- A small sheet steel latch on pruning shears turns on this screw, and must stay wherever the thumb leaves it.
- Latch: 1.5 mm thick, hole 5.4 mm. It lies on a flat, 10 mm seat on an aluminium handle.
- Handle: M4 thread, 10 mm deep from the seat.
- On top of the latch lies a DIN 137 M5 wave washer, 10 mm across, 5.3 mm bore, of 0.5 mm strip. It must be squeezed, but not flat.
- The latch pushes sideways with about 180 N while the shears are locked.
- Tightening the screw must not clamp the latch.
- Driver: No. 2 cross. Weather: rain and sap.
- 50,000 a year.

To be tightened hard and still leave the latch free, the screw has a shoulder that seats on the handle. Its length sets the friction: 2.2 mm, less the 1.5 mm latch, leaves 0.7 mm for a washer of 0.5 mm strip, which stays springy.

The shoulder is 5.2 mm across. It passes through the washer, gives the latch 0.2 mm of play, and is 0.9 mm wider than the mouth of the handle's hole, so it has a ledge, 0.45 mm wide, to bear on the aluminium. Tightened to 1 N·m, the screw pulls with about 1250 N, which puts about 190 MPa on the ledge's 6.7 mm²; the handle's 6061-T6 yields at about 275 MPa. It also gives the 180 N a smooth, wide face to push on, though the thread below must still carry that load into the handle.

Below it are 8 mm for the M4 thread, which stay clear of the hole's end. Rolling can't bring the thread right up to the shoulder, and in a plain tapped hole its unfinished end would hold the shoulder off the handle and leave the latch loose. So the first 1.4 mm, which is two pitches, are left for the thread to run out, and drawn at the 3.55 mm of the blank that it is rolled on. To take them, the handle's designer is asked to counterbore the mouth of the hole, 4.3 mm wide and 1.4 mm deep. Then 6.6 mm of thread grip, over one and a half diameters, which suits aluminium. The 180 N acts 2.15 mm above the first thread in grip and, even with no help from the ledge, bends the thread's 3.1 mm core to only about 130 MPa, which C10C bears. The head is 9 mm wide, enough to press on the washer, and 3.2 mm high to hold the cross recess.

Cold heading in C10C forms head, recess and shoulder in one piece; the thread is rolled and the screw zinc-plated, as blackening alone would let the steel rust in rain. The zinc is about 5 µm thick. That adds 0.02 mm to the thread's pitch diameter, which a thread rolled to 6g has room for.

The model, in OpenSCAD:

```openscad
// Latch screw, head up. z = 0 is the head's underside, 2.2 mm above the handle's seat.

$fn = 96;

M4 = 4;
M4_PITCH = 0.7;
M4_BLANK = M4 - 0.65 * M4_PITCH;  // the thread is rolled on this
LATCH_T = 1.5;
WASHER_GAP = 0.7;  // squeezes the washer without flattening it
SHOULDER_D = 5.2;
LATCH_THREAD = 8;
RUN_OUT = 2 * M4_PITCH;  // under the shoulder, in the counterbore of the handle's hole
SHOULDER_L = LATCH_T + WASHER_GAP;
LATCH_HEAD_D = 9;
LATCH_HEAD_H = 3.2;
// No. 2 cross recess, with straight wings
CROSS_L = 4.6;
CROSS_W = 1;
CROSS_DEPTH = 1.8;
CROSS_CONE = 1.5;
RIM_R = 0.3;
BROW_R = 0.5;
eps = 0.01;

length = SHOULDER_L + LATCH_THREAD;
floor = LATCH_HEAD_H - CROSS_DEPTH;
head_r = LATCH_HEAD_D / 2;

// The centre of the circle through three points.
function arc_centre(a, b, c) =
    let (u = b - a, v = c - a)
    a + [v.y * (u * u) - u.y * (v * v), u.x * (v * v) - v.x * (u * u)] / (2 * cross(u, v));

// The points of an arc, without its end.
function arc(centre, r, start, end, n = 16) =
    [for (i = [0 : n - 1])
        let (a = start + (end - start) * i / n)
        centre + r * [cos(a), sin(a)]];

// The domed top of the head, and the rounding between it and the head's side.
brow = [head_r, 0.42 * LATCH_HEAD_H];
dome = [0.38 * LATCH_HEAD_D, 0.79 * LATCH_HEAD_H];
crown = [CROSS_L / 2 + 0.1, LATCH_HEAD_H];
dome_centre = arc_centre(brow, dome, crown);
dome_r = norm(brow - dome_centre);
brow_x = head_r - BROW_R;
brow_z = dome_centre.y + sqrt(pow(dome_r - BROW_R, 2) - pow(brow_x - dome_centre.x, 2));
brow_angle = atan2(brow_z - dome_centre.y, brow_x - dome_centre.x);
crown_angle = atan2(crown.y - dome_centre.y, crown.x - dome_centre.x);

// An outline of (radius, z): the shank, its head, and the cone in the middle of the recess.
module screw() {
    rotate_extrude()
        polygon([
            [0, -length],
            [M4 / 2 - 0.4, -length],
            [M4 / 2, 0.4 - length],
            [M4 / 2, -SHOULDER_L - RUN_OUT],
            [M4_BLANK / 2, 0.2 - SHOULDER_L - RUN_OUT],
            [M4_BLANK / 2, -SHOULDER_L],
            [SHOULDER_D / 2, -SHOULDER_L],
            [SHOULDER_D / 2, 0],
            each arc([head_r - RIM_R, RIM_R], RIM_R, -90, 0),
            [head_r, RIM_R],
            each arc([brow_x, brow_z], BROW_R, 0, brow_angle),
            each arc(dome_centre, dome_r, brow_angle, crown_angle),
            crown,
            [CROSS_CONE, LATCH_HEAD_H],
            [0.4, floor],
            [0, floor],
        ]);
}

module cross_wings() {
    translate([0, 0, floor])
        linear_extrude(CROSS_DEPTH + eps) {
            square([CROSS_L, CROSS_W], center = true);
            square([CROSS_W, CROSS_L], center = true);
        }
}

difference() {
    screw();
    cross_wings();
}
```
